A crank-driven screw moves a draw-out circuit breaker in and out of its cradle, and this block is the screw's only bearing; 3,000 are needed a year. The screw runs parallel to a 4 mm steel side plate, 17 mm from its outer face, with a 14.44 mm journal between an 18 mm head and a 22 mm collar whose facing ends are 20.2 mm apart; midway between them the plate has two countersunk holes for M5 × 12 screws, 10.5 mm above and below the screw's axis. Thrust reaches 1.4 kN in either direction (an estimated 1 kN to move the breaker × 25.9 / 17.4 × 0.96 through the linkage), and the screw makes 25 slow turns by hand each time.

The screw's thrust acts 17 mm away from the plate and tries to tip the block off it. That moment is 1.4 kN × 17 mm = 24 N·m. With the screws 10 mm from the edge it tips over, they share 2.4 kN, or 1.2 kN each, which two M5 screws can hold.

A solid block of 30 × 20 × 35 mm does this without a weld or a bend. It is sawn from bright S235 flat bar, its foot is milled and tapped, the bearing is reamed and it is zinc plated. The screw turns slowly and seldom, so the steel bore serves as the bearing without a bush.

- **20 mm long.** Head and collar bear on its two faces, with 0.2 mm of play in all.
- **30 mm out from the plate.** The 22 mm collar then lies fully on the face, with 2 mm beyond it.
- **35 mm high.** This leaves 4.5 mm outside each M5 thread.
- **Threads 11 mm deep.** They take the 8 mm of screw that passes the plate, and leave 2.7 mm of steel to the 14.5 mm bore.

CAD program (CadQuery, mm):

```python
"""Screw block, drawn in its place in the breaker: Z is up, the side plate's outer face is at x = -40, and the screw's axis runs along Y at x = -57, z = 87.5."""

import cadquery as cq

SOCKET_AT = (-57, 87.5)
PLATE_IN, PLATE_T = 36, 4
PLATE_OUT = PLATE_IN + PLATE_T
LEAD_D = 14
BLOCK_Y, BLOCK_SCREWS = (26, 46), ((36, 77), (36, 98))

bearing = (
    cq.Workplane("XY", origin=(-PLATE_OUT - 30, BLOCK_Y[0], SOCKET_AT[1] - 17.5))
    .box(30, BLOCK_Y[1] - BLOCK_Y[0], 35, centered=False)
    .copyWorkplane(cq.Workplane("XZ", origin=(0, BLOCK_Y[1], 0)))
    .pushPoints([SOCKET_AT])
    .circle((LEAD_D + 0.5) / 2)
    .cutBlind(BLOCK_Y[1] - BLOCK_Y[0])
    .copyWorkplane(cq.Workplane("YZ", origin=(-PLATE_OUT, 0, 0)))
    .pushPoints(BLOCK_SCREWS)
    .circle(5 / 2)
    .cutBlind(-11)
)

result = bearing
```
